- Job: insulate the upper part of a steel wall in a cabinet cooler. Cabinet air at about 35 °C passes in front; the air behind can be 30 K hotter.
- Datum: x from the middle, z upwards, on the wall's front face.
- Free area: x from -217 (side lining) to 40 (a steel box), z up to 759 (roof lining). A heater's centre is at z 478; keep the insulation at least 73 mm above it.
- A fan bracket stands on two feet, at x -203 to -180.5 and 6.5 to 29, each 74 high and centred at z 642. Between them its rims end 5.5 mm in front of the wall.
- Heads on the wall, up to 9 mm across: (-167.5, 735), (2, 590), (2, 694), (2, 745).
- It must stay put in a fan's draught for the unit's life and take up no moisture.
- 3,000 a year.

The bracket's rims settle the thickness. With 5.5 mm between them and the wall, 5 mm foam leaves 0.5 mm. Foam sheet can come that much too thick, and the rims then touch it lightly; this does no harm, as the bracket stands on its feet.

Closed-cell foam takes up no moisture, and an adhesive back holds the whole face against the draught without fasteners through the wall. At a conductivity of about 0.035 W/mK, the 0.049 m² sheet passes at most 0.035 / 0.005 x 0.049 x 30 = 10 W.

The outline is a plain rectangle, 256 x 208 mm. It starts at z 551, which keeps the heater's 73 mm, and stops 1 mm short of the box. Two windows of 26 x 82 mm let the bracket's feet stand on bare metal with a little play for hand placing; foam under them would make the fan's mounting soft. Four 10 mm holes clear the heads. All of it is die-cut in one stroke.

CAD program (FreeCAD, mm):

```python
"""Upper lining. The wall's front face lies at y 99 here, not at 0; the foam runs from there to y 94, towards the cabinet."""

import FreeCAD as App
import Part
from FreeCAD import Vector

WIDTH, HEIGHT = 446, 745
SHEET = 1.0
FLANGE = 20
SIDE = WIDTH / 2
TOP = FLANGE + HEIGHT
LINING = 5
NUT_RELIEF = 10
LINED = SIDE - SHEET - LINING
WALL_Y = 99
STIFFENER_X = 2
STIFFENER_RIVET_Z = (460, 525, 590, 694, 745)
FIN_PITCH = 2
PACK_FINS = 25
PACKS = 7
COIL_LENGTH = PACKS * PACK_FINS * FIN_PITCH
COIL_SCREW = 7.5
CONDENSER_SCREW_Z = (490, 735)
INNER_FAN_AT = (-87, 642)
BRACKET_WIDTH, BRACKET_FOOT = 80, 21
INNER_BRACKET_SPAN = 95
HEATER_AT, HEATER_SIZE = (-75, 66, 478), (180, 34, 26)
HEATER_CLEAR = HEATER_SIZE[2] / 2 + 60  # no foam comes nearer to its middle
BOX_LEFT = 40
INDOORS = Vector(0, -1, 0)

DOME_RIVETS = [(STIFFENER_X, z) for z in STIFFENER_RIVET_Z]
COIL_SEATS = [(s * (COIL_LENGTH / 2 - COIL_SCREW), z) for s in (-1, 1) for z in CONDENSER_SCREW_Z]


def between(x0, x1, z0, z1):
    return Part.makeBox(x1 - x0, LINING, z1 - z0, Vector(x0, WALL_Y - LINING, z0))


def reliefs(places):
    """Holes in the lining for the screw and rivet heads at these places."""
    return [Part.makeCylinder(NUT_RELIEF / 2, LINING, Vector(x, WALL_Y, z), INDOORS) for x, z in places]


foot = INNER_BRACKET_SPAN + BRACKET_FOOT / 2
foot_width, foot_height = BRACKET_FOOT + 5, BRACKET_WIDTH + 2
lining = between(-LINED, BOX_LEFT - 1, HEATER_AT[2] + HEATER_CLEAR, TOP - SHEET - LINING)
openings = []
for s in (-1, 1):
    x, z = INNER_FAN_AT[0] + s * foot, INNER_FAN_AT[1]
    openings.append(between(x - foot_width / 2, x + foot_width / 2, z - foot_height / 2, z + foot_height / 2))
openings += reliefs(COIL_SEATS[1:2] + DOME_RIVETS[2:])

result = lining.cut(openings)
Part.show(result)
```
